A square sensor housing sits on the roof of a small drone. This part is its bottom: it stands on the roof, carries the circuit board and closes the cover.

Measured from the housing's centre and the roof's seat:
- Cover: 27.6 mm square, corner radius 4, walls 1.15 thick, lower edge 1.4 up.
- Cover bosses: Ø3.2, at (8.6, −8.6) and (−8.6, 8.6), ending 1.0 up. Screws of 1.4 mm reach them from under the roof.
- Board: underside 2.6 up, with Ø1.6 holes at (−9, −9) and (9, 9). It is glued to the base, and a well in the middle of the cover stands on it.
- Roof opening for the board's plug: 20 mm square, corners cut by 7.4 at the bosses and by 5.5 at the board's holes.
- Dry weather; the load is only the housing's own few grams.
- 60,000 a year.

Since the screws pull cover, base and roof together, the base is clamped between them and needs no threads of its own. It is a flat ABS moulding that opens straight up and down, with no slides.

The floor is 1 mm thick, which is just the gap left under the cover's bosses. The hollow above it is wide enough for those bosses to reach the floor, and Ø1.6 holes pass the screws. The rim is 1.4 mm high to meet the cover's edge. Inside it a lip, 1 mm thick and 0.8 mm high, centres the cover with 0.1 mm of play.

Two pegs hold the board 2.6 mm above the roof, clear of the floor. Their Ø1.4 tips locate it in its holes. Glue keeps it on the pegs, and the cover's well stops it from rocking about them.

The middle is open to the same outline as the roof, so the plug goes through both. An 0.8 mm chamfer runs round the lower edge.

CAD program (FreeCAD, mm):

```python
"""Sensor base. Its origin is on the housing's centre line, 65 below the roof's seat."""

import math
import FreeCAD as App
import Part
from FreeCAD import Vector

WALL = 1.0
CLEAR = {1.4: 1.6, 1.6: 1.8, 1.7: 2.0, 2: 2.3}
BLOCK_Y = 15
BLOCK_W = 27.6
BLOCK_R = 4
BLOCK_Z = 65
BLOCK_SEAM = 66.4
BLOCK_WALL = 1.15
BLOCK_SCREWS = [(8.6, BLOCK_Y - 8.6), (-8.6, BLOCK_Y + 8.6)]
PLUG_WAY = [(-4.5, -10, 1), (2.6, -10, 1), (10, -2.6, 1), (10, 4.5, 1), (4.5, 10, 1), (-2.6, 10, 1), (-10, 2.6, 1), (-10, -4.5, 1)]
IR_BOARD_Z = 67.6
IR_PEGS = [(-9, -9), (9, 9)]


def outline(corners):
    """A polygon whose corners (x, y, radius) are rounded."""
    points = [Vector(x, y, 0) for x, y, r in corners]
    arcs = []
    for k, (x, y, r) in enumerate(corners):
        p = points[k]
        a = (points[k - 1] - p).normalize()
        b = (points[(k + 1) % len(points)] - p).normalize()
        half = a.getAngle(b) / 2
        middle = p + (a + b).normalize() * (r / math.sin(half) - r)
        arcs.append((p + a * (r / math.tan(half)), middle, p + b * (r / math.tan(half))))
    edges = []
    for k, arc in enumerate(arcs):
        edges.append(Part.LineSegment(arcs[k - 1][2], arc[0]).toShape())
        edges.append(Part.Arc(*arc).toShape())
    return Part.Face(Part.Wire(edges))


def rect(x0, x1, y0, y1, r):
    return outline([(x0, y0, r), (x1, y0, r), (x1, y1, r), (x0, y1, r)])


def pad(face, start, end):
    """Extrudes a face between two heights."""
    return face.translated(Vector(0, 0, start)).extrude(Vector(0, 0, end - start))


def pegs(places, foot, seat):
    """Posts whose tips locate a board by holes of 1.6."""
    solids = []
    for x, y in places:
        solids.append(Part.makeCylinder(1.4, seat - foot, Vector(x, y, foot)))
        solids.append(Part.makeCylinder(0.7, 1, Vector(x, y, seat)))
        solids.append(Part.makeCone(0.7, 0.5, 0.3, Vector(x, y, seat + 1)))
    return solids


def block_outline(inset=0):
    half = BLOCK_W / 2 - inset
    return rect(-half, half, -half, half, BLOCK_R - inset)


def block_places(places):
    return [(x, y - BLOCK_Y) for x, y in places]


part = pad(block_outline(), BLOCK_Z, BLOCK_SEAM)
part = part.makeChamfer(0.8, [e for e in part.Edges if abs(e.BoundBox.ZMax - BLOCK_Z) < 0.01])
part = part.fuse(pad(block_outline(BLOCK_WALL + 0.1), BLOCK_SEAM, BLOCK_SEAM + 0.8))
part = part.cut(pad(block_outline(BLOCK_WALL + 0.1 + WALL), BLOCK_Z + WALL, BLOCK_SEAM + 1))
part = part.multiFuse(pegs(IR_PEGS, BLOCK_Z + WALL, IR_BOARD_Z))
part = part.cut(pad(outline(PLUG_WAY), BLOCK_Z, BLOCK_SEAM))
for x, y in block_places(BLOCK_SCREWS):
    part = part.cut(Part.makeCylinder(CLEAR[1.4] / 2, BLOCK_SEAM - BLOCK_Z, Vector(x, y, BLOCK_Z)))

result = part.removeSplitter()
Part.show(result)
```
